- Job: join the last outer joint of a scissor lattice to the push handle. Three of these links meet on one pin, a single one between a pair.
- Datum: the lattice joint. The shared pin is 82.5 mm away, and the handle's pin is 14.5 mm short of the shared one. All are 7 mm in diameter.
- The shared pin holds the stack in a length of 10.9 mm; the links must turn on it.
- Opening: the links themselves must stop the lattice between 20 and 30 degrees to the axis, with the handle pin of one link near the edge of the other.
- Folding: a parallel lattice bar, 15 mm wide, lies in the same layer. A crossing bar ties its middle to the datum joint, 82.5 mm between pins. The two must allow at least 80 degrees.
- The handle pushes or pulls each side with 200 N. When it pulls against the open stop, the lattice loads the datum joint with about 610 N square to the link.
- Damp vans; 90,000 a year.

Here the width matters more than the load. When the lattice opens, the handle pin of one link comes up against the edge of the other. With a 15 mm width that happens when the pin's centre is 7.5 + 3.5 = 11 mm from the other link's centre line. At 14.5 mm from the shared pin this is 24.7 degrees to the axis, inside the range asked for. Folded, the same width meets the parallel bar at 84.8 degrees. No separate stops are needed.

The stack sets the thickness: three times 3.5 mm leaves 0.4 mm of play on the pin.

Over the working stroke bending is slight, about 20 MPa. Against the open stop it is not: 610 N at the lattice joint, 68 mm from the handle's hole, makes 41.5 Nm, and with a section modulus of 117 mm³ at that hole a single link sees about 355 MPa. The edges take knocks at both stops too, so the link is blanked from 42CrMo4 strip and hardened to 44 HRC, where it yields well above 1000 MPa, then tumbled, blackened and oiled against the damp. The three holes are 7.2 mm. The two close ones keep 7.3 mm of metal between them.

The part in CadQuery (millimetres):

```python
"""Rear link."""

import cadquery as cq

SHOULDER_D, PLAY = 7, 0.1  # the pins' diameter, and the play all round them; the pivots are greased
PIVOT_HOLE = SHOULDER_D + 2 * PLAY
LINK_L = 165
LINK_W = 15
LINK_T = 3.5
LINK_END_R = 8
LINK_CORNER_R = 2
HANDLE_ARM = 14.5  # from the shared pin to the handle's pin
length = LINK_L / 2
holes = (0, LINK_L / 2 - HANDLE_ARM, LINK_L / 2)

bar = (
    cq.Workplane("XY")
    .center(length / 2, 0)
    .slot2D(length + 2 * LINK_END_R, 2 * LINK_END_R)
    .extrude(LINK_T)
    .intersect(cq.Workplane("XY").center(length / 2, 0).rect(2 * length, LINK_W).extrude(LINK_T))
    .edges("|Z")
    .fillet(LINK_CORNER_R)
    .faces(">Z")
    .workplane(origin=(0, 0, 0))
    .pushPoints([(x, 0) for x in holes])
    .hole(PIVOT_HOLE)
)

result = bar
```
